At the top of a robot's upper arm, the cables turn from the arm into the elbow joint. A round opening there lets a fitter reach them. Wanted: its lid.

- The opening is Ø208, in a machined face of about Ø250.
- Threads in the face: 8 × M5, 10 deep, on Ø228, the first at 22.5°.
- A flat gasket lies between, 0.8 mm when squeezed.
- The cable loop passes about 3 mm below the face and moves as the elbow turns. It needs at least 8 mm of free height above the face, over a circle of Ø190.
- Screw heads must not stand out, since the lid faces passing racks.
- It gets coolant splash and the odd knock.
- The arm makes 400 a year, with one lid each.

The moving cables rule out a flat sheet: the lid has to be dished. With only eight screws, 87 mm apart, it also needs a stiff rim to keep the gasket tight. A sand casting in A356 gives both in one piece and takes knocks.

It is Ø246 and 14 mm high with a 5 mm roof. That leaves 9 mm of free height inside, out to about Ø194. The rim is 21 mm wide and full height. Each screw sits in a counterbore 6 deep, which hides a 5 mm head and still leaves 8 mm of metal under it.

The inner wall slopes, so the pattern leaves the sand cleanly. The rim is cast 3 mm long and faced on the lathe; the screw holes are then drilled from outside. One ear, 36 wide, reaches out to 134 mm from the centre. The lid is painted.

Where the 5 mm roof meets the 14 mm rim, and at the ear's root, a casting with sharp corners tends to tear as it freezes. The inner corner between roof and rim therefore has a radius of 3 mm, which takes about 2 mm of the flat roof all round and still clears the cables' Ø190. The corners at the ear's root have a radius of 6 mm.

The model, in CadQuery:

```python
"""Elbow cover. z = 0 is the rim's faced underside, which lies on the gasket, 0.8 above the arm's face; z points outward."""

import math
import cadquery as cq

CLEARANCE = {3: 3.4, 4: 4.5, 5: 5.5, 6: 6.6, 8: 9, 10: 11, 12: 13.5, 16: 18}
COUNTERBORE = {5: 9.5, 6: 11, 8: 14, 10: 17, 12: 20}
STOCK = 3  # cast on every face that is machined

TOP_HUB = (125, 278, 104)
COVER_EAR = (90, 134, 36)  # the ear: angle (clockwise from +x, seen from outside), radius, width
TOP_COVER, TOP_COVER_BOLTS = (246, 14, 5), (8, 228, 5, 22.5)  # diameter, height, wall; count, circle, size, phase


def top_cover_casting():
    diameter, height, wall = TOP_COVER
    cover = (
        cq.Workplane("XZ")
        .polyline([
            (0, height - wall),
            (TOP_HUB[2] - 5, height - wall),
            (TOP_HUB[2] - 1, -STOCK),
            (diameter / 2, -STOCK),
            (diameter / 2 - 0.5, height - 2),
            (diameter / 2 - 2.5, height),
            (0, height),
        ])
        .close()
        .revolve(360, (0, 0, 0), (0, 1, 0))
        .edges(cq.selectors.RadiusNthSelector(0))
        .fillet(3)  # between roof and rim, where a sharp corner would tear as it freezes
    )
    angle, radius, width = COVER_EAR
    # the ear's foot widens just under the rim's skin, so that the corners at its root are rounded with the others; it narrows upward for draft, and then for a bevel
    outlines = []
    for z, inset in ((-STOCK, 0), (height - 3, 0.5), (height - 1, 2)):
        half, skin = width / 2 - inset, diameter / 2 - inset
        side = [
            (TOP_HUB[2] + 1, half + 12),
            *((math.sqrt(skin ** 2 - y ** 2), y) for y in (half + 12, half)),
            (radius - inset, half),
        ]
        points = [(x, -y) for x, y in side] + side[::-1]
        outline = cq.Sketch().polygon([*points, points[0]]).vertices().fillet(6)
        outlines.append(outline.moved(cq.Location(cq.Vector(0, 0, z))))
    ear = (
        cq.Workplane("XY")
        .placeSketch(*outlines)
        .loft(ruled=True)
        .rotate((0, 0, 0), (0, 0, 1), -angle)
    )
    return cover.union(ear)


diameter, height, wall = TOP_COVER
count, circle, size, phase = TOP_COVER_BOLTS

machined = cq.Workplane("XY").rect(2 * diameter, 2 * diameter).extrude(-2 * STOCK)

result = (
    top_cover_casting()
    .cut(machined)
    .copyWorkplane(cq.Workplane("XY", origin=(0, 0, height)))
    .polarArray(circle / 2, phase, 360, count)
    .cboreHole(CLEARANCE[size], COUNTERBORE[size], 6)
)
```
